An open toothed belt ends on a carriage, and both ends must be held down in their toothed beds. The same piece carries the tooling plate. 500 a year.

Datum: the middle of the carriage's flat neck, y along the belt. The neck reaches to y ±21. From there to ±54 lie the beds, with the belt's back 0.1 mm above the neck. Each belt end pulls with up to 610 N.

The neck has M4 threads at x 1.5, y ±17, and 3 mm pins at x -5, y ±6.5, standing out 5.5 mm. Two setting screws at x 3.5, y ±5.5 must stay reachable with a hex key while the belt is held.

The plate is held by M4 screws from above at x ±4.5, y ±33, which reach 5.1 mm in. Its pocket is 16.1 × 104 mm and bears 6 mm above the neck. Between neck and plate the piece travels through a slot 18 mm wide. Worst load: 500 N sideways, 13.4 mm above the neck.

A single straight bar does both jobs. It rests metal on metal on the neck, so the payload doesn't go through the belt, and overhangs both beds, where it squeezes the belt by 0.1 mm and keeps its teeth down.

The bar is 16 × 6 × 103.5 mm: 1 mm a side in the slot, and a close fit in the plate's pocket. I saw it from bright 304 flat bar, which comes at width and thickness and needs no coating, and drill it in a jig. Steel suits the four plate threads, which have only 5 mm of engagement.

Two countersunk M4 screws hold it, their heads below the plate. The side load tips it with 500 × 13.4 = 6,700 N mm; over the 6.5 mm from the screws to the nearer edge that is 1,030 N, against about 3 kN of preload in each.

Two 7 mm holes let the key through to the setting screws. The pin holes are reamed 3.1 mm, for the scatter of the pins' distance.

The part in build123d (millimetres):

```python
"""Belt clamp, from the middle of its top face, which lies 6 mm above the neck."""

from build123d import *

LEAD = 0.3  # lead-in at the mouth of each tapped or reamed hole
PITCH = {3: 0.5, 4: 0.7, 5: 0.8, 6: 1.0, 8: 1.25}
CORE = {3: 2.5, 4: 3.3, 5: 4.2, 6: 5.0, 8: 6.8}
CLEAR = {3: 3.4, 4: 4.5, 6: 6.6, 8: 9.0}
SINK = {4: 9.0, 8: 18.0}  # ISO 10642 countersinks
DOWEL_SLIP_D = 3.1  # a piece that slips over two dowels has room for the scatter of their distance
BEAM_W = 60
CARRIER_SCREWS = [(3.5, y) for y in (5.5, -5.5)]
CLAMP_W = 16
CLAMP_L = 103.5
CLAMP_T = 6
KEY_HOLE_D = 7
CLAMP_SCREWS, CLAMP_DOWELS = [(1.5, y) for y in (-17, 17)], [(-5, y) for y in (-6.5, 6.5)]
PLATE_SCREWS = [(x, y) for y in (-33, 33) for x in (-4.5, 4.5)]
DOWN = (Align.CENTER, Align.CENTER, Align.MAX)


def facing(normal, points):
    """Places on a face, each with its z pointing out of the metal."""
    return Locations(*[Plane(origin=p, z_dir=normal).location for p in points])


def tapped(size, depth=None, lead=LEAD):
    """A thread to that depth, its core hole three pitches deeper."""
    reamed(size, depth or BEAM_W, lead)
    if depth:
        Cylinder(CORE[size] / 2, depth + 3 * PITCH[size], align=DOWN, mode=Mode.SUBTRACT)


def reamed(d, depth, lead=LEAD):
    Cylinder(d / 2, depth, align=DOWN, mode=Mode.SUBTRACT)
    if lead:
        Cone(d / 2, d / 2 + lead, lead, align=DOWN, mode=Mode.SUBTRACT)


with BuildPart() as part:
    Box(CLAMP_W, CLAMP_L, CLAMP_T, align=DOWN)
    with Locations(*CLAMP_SCREWS):
        CounterSinkHole(CLEAR[4] / 2, SINK[4] / 2, counter_sink_angle=90)
    with Locations(*CARRIER_SCREWS):  # a key reaches them while the belt stays clamped
        Hole(KEY_HOLE_D / 2)
    with Locations(*PLATE_SCREWS):
        tapped(4)
    with facing((0, 0, -1), [(x, y, -CLAMP_T) for x, y in CLAMP_DOWELS]):
        reamed(DOWEL_SLIP_D, CLAMP_T)

result = part.part
```
